- Closes the service opening in the underside of a robot arm's base. Behind it are a motor, a belt and a slack loop of cable.
- Opening: 154 x 84 mm, corner radius 8 mm. Datum is its centre.
- Around it is a flat recess, 175 x 105 mm with 6.35 mm corner radii, sunk 5 mm from the face that stands on the table.
- Six M3 threads in the recess, at x = -67, 0 and 67 mm and y = ±47 mm.
- Nothing may stand out of the recess, or the base would rock.
- Carries only the weight of the cable loop. Dry laboratory, IP40.
- 1,500 a year. It comes off only for service.

This is a lid with almost no load, so a flat plate does. I laser cut it from 1.9 mm DC01 sheet and powder coat it against rust; there is nothing to bend.

It measures 174 x 104 mm. That leaves 0.5 mm to the recess on every side and laps the opening by 10 mm all round. The corners have a 6 mm radius.

Height settles the thickness and the screws together. The sheet at 1.9 mm plus an M3 button head at 1.65 mm makes 3.55 mm, so 1.45 mm of the 5 mm recess stays free above the table. A normal cap head, 3 mm high, would leave only 0.1 mm.

The six holes are 3.4 mm, which gives the M3 screws play for the spread between a cut sheet and threads in a machined casting.

CAD program (OpenSCAD, mm):

```openscad
// Hatch.

$fn = 96;

thin_sheet = 1.9;
clear_m3 = 3.4;
hatch_size = [154, 84];
hatch_lap = 10;
hatch_screws = [
    for (x = [-1, 0, 1], y = [-1, 1])
        [x * (hatch_size[0] / 2 - 10), y * (hatch_size[1] + hatch_lap) / 2]
];
corner_r = 6;

// Round holes in the sketch that is being drawn.
module holes(places, d) {
    for (p = places)
        translate(p) circle(d = d);
}

linear_extrude(height = thin_sheet)
    difference() {
        offset(r = corner_r)
            square([for (side = hatch_size) side + 2 * hatch_lap - 2 * corner_r], center = true);
        holes(hatch_screws, clear_m3);
    }
```
